- Fixed axle of the tail roller that tensions a sander's conveyor belt. The roller turns on it; the axle itself must not turn.
- Distances count from the middle of the axle, the same to both sides.
- Bearings: two sealed 6206, 30 × 62 × 16 mm, with outer faces at 323 mm. Their inner rings must not move inward.
- Side plates: from 325 to 340.9 mm, each with a level slot 24.2 mm high and 80 mm long. The axle slides in these by 25 mm each way and is held endways between the plates.
- Take-up: at 354 mm, an M12 screw along the slot at each end pushes the axle away from a fixed lug 45 mm behind its axis. A thin M12 nut locks each screw against the axle, on the side away from the lug.
- Room: covers at 372.9 mm.
- Load: about 2.8 kN from the belt, along the slots, estimated; half at each bearing.
- Dusty, unheated shop.
- 150 machines a year, one in each.

Each take-up screw pushes 354 − 315 = 39 mm outside a bearing's middle, so the axle bends by 1,400 N × 39 mm = 54.6 N m all the way between the bearings.

- **Middle, 34.925 mm:** it tilts the bearings by 54,600 × 315 / (210,000 × 73,000) = 0.0011 rad, about 4 minutes of arc. At 30 mm throughout it would be 7, and rigid ball bearings stand only a few. The steps down to the 30.01 mm seats also stop the inner rings.
- **Strength:** at the seats the stress is 54,600 / 2,650 = 21 MPa, low for C45.
- **Flats, 24 mm apart:** they slide in the slots with 0.2 mm play and keep the axle from turning. They start at 324.9 mm; the full round behind them can't enter the slot, so it holds the axle endways with 0.1 mm at each side.
- **Ends:** tapped M12 across the axle, so the take-up screws need no separate nut blocks. The axle is 732 mm long. Each lock nut seats on a flat on the side away from the lug, 12 mm from the axis and from 343 mm to the end. That flat is 18 mm wide, as the nut is. The plain round would fall 3 mm away under the nut's edges, and the nut would touch it only along its crest.
- **Making:** turned between centres, then milled and tapped. Last, the bearing seats are ground to k5, 30.002 to 30.011 mm, which is closer than ordinary turning holds.

The part in build123d (millimetres):

```python
"""Tail axle."""

import math
from build123d import *

SIDES = (-1, 1)
CHEEK_X = 325
ROLLER_HALF = 323
TAKE_UP_X = 354
IDLER_BAR = 34.925
CUT = Mode.SUBTRACT


def start(axis, span):
    """The sketch plane from which a feature runs over its span."""
    return {"X": Plane.YZ.offset(min(span)), "Y": Plane.XZ.offset(-max(span)), "Z": Plane.XY.offset(min(span))}[axis]


def about(half, middle=0):
    return middle - half, middle + half


def outline(corners):
    """A face from corners (u, v), or (u, v, radius) where rounded."""
    points, stops, edges = [Vector(*c[:2]) for c in corners], [], []
    for k, (corner, p) in enumerate(zip(corners, points)):
        if len(corner) == 2:
            stops.append((p, p))
            continue
        a, b = (points[k - 1] - p).normalized(), (points[(k + 1) % len(points)] - p).normalized()
        half, radius = math.acos(a.dot(b)) / 2, corner[2]
        stops.append((p + a * (radius / math.tan(half)), p + b * (radius / math.tan(half))))
        edges.append(Edge.make_three_point_arc(stops[-1][0], p + (a + b).normalized() * (radius / math.sin(half) - radius), stops[-1][1]))
    edges += [Edge.make_line(p[1], q[0]) for p, q in zip(stops, stops[1:] + stops[:1]) if (p[1] - q[0]).length > 1e-6]
    return Face(Wire.combine(edges)[0])


def pads(axis, width, height, radius, span, places=((0, 0),), mode=Mode.ADD):
    """Rectangles with rounded corners; a radius of half the width or height gives slots."""
    with BuildSketch(start(axis, span)) as sketch:
        with Locations(*places):
            if 2 * radius == min(width, height):
                SlotOverall(max(width, height), 2 * radius, rotation=0 if width > height else 90)
            elif radius:
                RectangleRounded(width, height, radius)
            else:
                Rectangle(width, height)
    extrude(sketch.sketch, amount=abs(span[1] - span[0]), mode=mode)


def rounds(axis, diameter, span, places=((0, 0),), mode=Mode.ADD):
    with BuildSketch(start(axis, span)) as sketch:
        with Locations(*places):
            Circle(diameter / 2)
    extrude(sketch.sketch, amount=abs(span[1] - span[0]), mode=mode)


def holes(axis, diameter, span, places=((0, 0),)):
    rounds(axis, diameter, span, places, CUT)


def turned(corners, axis="Z", mode=Mode.ADD):
    """Revolves an outline of (radius, length along the axis)."""
    plane = Plane.XZ if axis == "Z" else Plane.YX
    revolve(plane * outline(corners), Axis.Z if axis == "Z" else Axis.X, mode=mode)


def stepped(first, steps, axis="Z", lead=0.5):
    """A shaft from first through steps of (diameter, end), with both ends chamfered."""
    corners, at = [], first
    for diameter, end in steps:
        corners += [(diameter / 2, at), (diameter / 2, end)]
        at = end
    (r0, _), (r1, _) = corners[0], corners[-1]
    turned([(0, first), (r0 - lead, first), (r0, first + lead), *corners[1:-1], (r1, at - lead), (r1 - lead, at), (0, at)], axis)


TAIL_FLAT = 12
TAIL_SEAT = 30.01
TAIL_END = 366

with BuildPart() as part:
    stepped(-TAIL_END, [(TAIL_SEAT, 16 - ROLLER_HALF), (IDLER_BAR, ROLLER_HALF - 16), (TAIL_SEAT, TAIL_END)], "X", 1)  # k5 seats of two 6206
    pads("Y", 60, 10, 0, about(20), [(s * (CHEEK_X + 29.9), k * (TAIL_FLAT + 5)) for s in SIDES for k in SIDES], CUT)  # flats that ride in the cheeks
    pads("Y", 30, 30, 0, (-20, -TAIL_FLAT), [(s * (TAKE_UP_X + 4), 0) for s in SIDES], CUT)  # seats of the lock nuts, on the side away from the lugs
    holes("Y", 12, about(20), [(s * TAKE_UP_X, 0) for s in SIDES])

result = part.part
```
